- Carries both eyes of an android's head and tips them up and down together.
- Datum: midway between the eyes, on the pitch axis; x to the side, y back, z up.
- 2 mm pins on the axis hold it. Its bearings have x = ±11.7 to ±14.5; eyelids and fixed posts take the rest.
- The posts, x = ±14.5 to ±17.5, arch over it to the rear. Their underside is 9.5 mm up at y = 16, and they come down again at y = 20.
- A servo stands in each eye's centre, x = ±31: 8 mm wide, y = −4 to 19.5, z = −9.5 to 7. It turns an eyeball of 13 mm radius.
- The head's side plates, x = ±22 to ±25, begin at y = 21.5.
- A link pulls at x = 7, 10 mm from the axis, 115° up from the front, with 28 N at most. Its middle lies at x = 5.8, and it always runs to the rear, rising by 5.7°, to an equal crank on a servo of 0.18 N m.
- Pitch ±20°, at up to 300°/s.
- 60 a year.

The eyes must share one pitch but turn separately, so one rocker carries both servos. It has to be light for 300°/s and it combines pockets, lugs and a crank, which suits a single sintered PA12 part.

A flat bar 4 mm thick runs behind the eyeballs. At 20° its rear corner under a post rises to about 7.5 mm, where the arch is some 9 mm up, so it passes.

At each end a pocket with 1.5 mm walls grips the rear 6.5 mm of a servo, with 0.05 mm of play a side for adhesive. The front stays open for the eyeball. Sintering strays by about 0.2 mm, so the pockets are filed until the servos slide in, and the lugs' holes are drilled out to size. At 20° the pockets' lower rear corners swing to y = 23.5, beside the head's side plates and 0.5 mm clear of them. The lugs' side play can take 0.3 mm of that and sintering the rest, so the pockets' inner walls are filed 0.3 mm thinner where they pass the plates.

Two lugs of 2.2 mm, from x = 12 to 14.2, leave 0.3 mm to their neighbours on both sides. They turn on the pins in 2.2 mm holes. The crank grows from the left lug and steps in to x = 7, where a 1.7 mm pilot takes the link's screw.

The left lug alone would be too weak. With the eyes tipped up 20° the link passes only 6.3 mm from the axis, so the servo's 180 N mm make 28 N. Of these, 26 N run along the lug, 7.3 mm beside its middle: 190 N mm on a section 2.2 mm thick and 5.4 mm high is 44 MPa. The 180 N mm about the axis add 17, and 61 MPa is more than the 48 or so that sintered PA12 bears. So a solid rib joins the crank to the bar: x = 8 to 14.2, y = 4 to 10, z = 0 to 9, with the pilot kept open. The eyelids' lugs reach only 3 mm behind the axis, so they clear it. Ahead of the bar the rib's section is 6.2 mm thick and 9 mm high. The 26 N run 5.3 mm beside its middle, and with the 180 N mm they make only 5 MPa. The bar, 4 mm square, bears more: the right lug holds 8 N of the pull, 21 mm from the rib, which is 16 MPa, and if the right eye alone is held, the 180 N mm twist the bar with 14 MPa of shear. Together that is some 30 MPa, which PA12 bears.

The part in CadQuery (millimetres):

```python
"""Eye cradle."""

import math
import cadquery as cq

LEFT, RIGHT = 1, -1  # her own sides: her left is at +x
EYE_X = 31
PILOT = 1.7
PIN_D = 2
SLIM_CASE = ((-4, 4), (-4, 19.5), (-9.5, 7))
CRANK_R = 10
CRANK_X = 7
LUG_X, CRANK_ANGLE = 12, 115
LUG_T = 2.2
CRADLE_FRONT, CRADLE_BACK = [(14.2, 6), (20, 13), (27, 14)], [(27, 18), (18, 17), (12, 10)]
CRADLE_RIB = (8, 14.2), (4, 10), (0, 9)  # x, y and z of the rib that joins the crank to the bar


def block(x, y, z):
    """A box between two values on each axis."""
    return cq.Workplane("XY", origin=(x[0], y[0], z[0])).box(x[1] - x[0], y[1] - y[0], z[1] - z[0], centered=False)


def rod(at, d, length):
    """A cylinder along x."""
    return cq.Workplane("YZ", origin=at).circle(d / 2).extrude(length)


def flipped(points):
    return [(-x, y) for x, y in reversed(points)]


def toward(angle, r):
    """y and z of a point at an angle up from the front."""
    return -r * math.cos(math.radians(angle)), r * math.sin(math.radians(angle))


def spoke(angle, r, x, half=2.7):
    """A flat arm from a pivot out to r, starting at x."""
    return (
        cq.Workplane("YZ", origin=(x, 0, 0))
        .center((3 - r) / 2, 0)
        .rect(r + 3, 2 * half)
        .extrude(LUG_T)
        .edges("|X")
        .fillet(2.5)
        .rotate((0, 0, 0), (1, 0, 0), -angle)
    )


(_, half), (_, tail), (low, high) = SLIM_CASE
cradle = (
    cq.Workplane("XY", origin=(0, 0, -2))
    .polyline([*flipped(CRADLE_FRONT), *CRADLE_FRONT, *CRADLE_BACK, *flipped(CRADLE_BACK)])
    .close()
    .extrude(4)
)
for s in (LEFT, RIGHT):
    x = s * EYE_X
    cradle = cradle.union(block((x - half - 1.5, x + half + 1.5), (13, tail + 1.5), (low - 1.5, high - 3)))
    cradle = cradle.cut(block((x - half - 0.05, x + half + 0.05), (0, tail), (low, high)))
cradle = cradle.union(block(*CRADLE_RIB))  # before the lugs, whose crank's pilot is cut through it

# two lugs on the eyes' pin, and the crank
tip = (CRANK_X, *toward(CRANK_ANGLE, CRANK_R))
cradle = (
    cradle.union(spoke(180, 9.8, LUG_X))
    .union(spoke(180, 9.8, -LUG_X - LUG_T))
    .union(spoke(CRANK_ANGLE, CRANK_R + 1, LUG_X))
    .union(rod(tip, 5.6, LUG_X + LUG_T - CRANK_X))
    .cut(rod((-20, 0, 0), PIN_D + 0.2, 40))
    .cut(rod(tip, PILOT, 6))
)

result = cradle
```
